Two battery packs lie side by side, 0.4 mm apart, in the nose of our cargo drone. Each is 66 wide, 220 long and 165 mm high and weighs 4.5 kg. I need the cradle that carries them.

Take the front face of the rear frame as zero and measure forward. That frame is 4 mm thick. The front frame stands from 91 to 97 mm. The packs lie from 25 to 245 mm, against a foam stop, with 4 mm of foam along each outer side. Both frames are wood and can be cut to suit the cradle.

With the nose cap off, packs go in and out from the front. They must not slide forward in flight; a 20 mm strap goes round everything at 183 mm. At floor height the nose leaves 66 mm each side of the centre at 248 mm, and 86 mm at 198 mm.

A hard landing presses the packs down with about 1,080 N. One per aircraft, 40 a year.

The packs' middle lies 135 mm ahead of the rear frame, which is beyond the front frame. The cradle therefore pivots on the front frame and its tail lifts: 1,080 N × 41 / 96 is about 460 N upward at the rear frame.

Flat sheet would bend, so both sides are folded up 50 mm as beams from frame to frame. Each runs on through the rear frame as a tab 32 mm high, and the floor adds a tab 40 mm wide. All are bonded.

The front edge is folded up 8 mm. Packs are lifted over this lip and drop behind it. The lip is only 90 mm wide and the sides start 50 mm behind it, because the nose narrows there.

The inside width of 140 mm takes two packs and the foam, slightly squeezed. Four windows lighten the floor.

It is one laser-cut blank of 1.2 mm 5052-H32 with three folds, which needs no special tool.

The part in CadQuery (millimetres):

```python
"""Battery cradle. The packs slide in from the nose and drop behind its lip; its sides are beams from frame to frame

y points aft, and z up from the underside of the floor. The battery frame is the brief's rear frame: its front face, the brief's zero, lies at y = 498.
"""

import math

import cadquery as cq

SIDES = (1, -1)  # left, right
BATTERY_FRAME = (498, 502)
TAB = 40
PACK = (66, 220, 165)
PAD = 25
PACK_Y = BATTERY_FRAME[0] - PAD - PACK[1] / 2
CRADLE_SHEET, CRADLE_BEND, CRADLE_HALF, CRADLE_HIGH, CRADLE_LIP = 1.2, 1.2, 71.2, 50, 8
CRADLE_FRONT, CRADLE_SIDES, CRADLE_LIP_HALF = PACK_Y - PACK[1] / 2 - 2.6, (300, 490), 45
CRADLE_TAB = (12, 44)  # between these heights each side runs on through the battery frame
CRADLE_WINDOWS, CRADLE_WINDOW = [(x, y) for x in (-33, 33) for y in (360, 455)], (34, 52, 8)


def block(xs, ys, zs):
    """A box between two x, two y and two z."""
    size = [abs(b - a) for a, b in (xs, ys, zs)]
    return cq.Workplane("XY").box(*size, centered=False).translate((min(xs), min(ys), min(zs)))


def cradle_floor():
    """The flat of the cradle between its bends, with the tab that enters the battery frame."""
    outer = CRADLE_BEND + CRADLE_SHEET
    start = CRADLE_FRONT + outer
    half = [(CRADLE_LIP_HALF, start), (CRADLE_LIP_HALF, start + 6), (CRADLE_HALF - outer - 6, CRADLE_SIDES[0]), (CRADLE_HALF - outer, CRADLE_SIDES[0]), (CRADLE_HALF - outer, CRADLE_SIDES[1]),
            (CRADLE_HALF - outer - 6, CRADLE_SIDES[1]), (CRADLE_HALF - outer - 6, BATTERY_FRAME[0]), (TAB / 2, BATTERY_FRAME[0]), (TAB / 2, BATTERY_FRAME[1])]
    width, length, corner = CRADLE_WINDOW
    windows = (
        cq.Workplane("XY")
        .pushPoints(CRADLE_WINDOWS)
        .box(width, length, 4 * CRADLE_SHEET)
        .edges("|Z")
        .fillet(corner)
    )
    return (
        cq.Workplane("XY")
        .polyline(half + [(-x, y) for x, y in reversed(half)])
        .close()
        .extrude(CRADLE_SHEET)
        .cut(windows)
    )


def flange(plane, high, half_length, sheet=CRADLE_SHEET, radius=CRADLE_BEND):
    """A folded flange, its section drawn from the start of its bend."""
    outer = radius + sheet
    c = math.sqrt(0.5)
    return (
        cq.Workplane(plane)
        .moveTo(0, 0)
        .threePointArc((outer * c, outer - outer * c), (outer, outer))
        .lineTo(outer, high)
        .lineTo(radius, high)
        .lineTo(radius, outer)
        .threePointArc((radius * c, outer - radius * c), (0, sheet))
        .close()
        .extrude(half_length, both=True)
    )


outer = CRADLE_BEND + CRADLE_SHEET
cradle = cradle_floor()
for side in SIDES:
    plane = cq.Plane((side * (CRADLE_HALF - outer), sum(CRADLE_SIDES) / 2, 0), xDir=(side, 0, 0), normal=(0, -side, 0))
    cradle = cradle.union(flange(plane, CRADLE_HIGH, (CRADLE_SIDES[1] - CRADLE_SIDES[0]) / 2))
    cradle = cradle.union(block((side * (CRADLE_HALF - CRADLE_SHEET), side * CRADLE_HALF), (CRADLE_SIDES[1], BATTERY_FRAME[1]), CRADLE_TAB))
lip_plane = cq.Plane((0, CRADLE_FRONT + outer, 0), xDir=(0, -1, 0), normal=(-1, 0, 0))
cradle = cradle.union(flange(lip_plane, CRADLE_LIP, CRADLE_LIP_HALF))

result = cradle
```
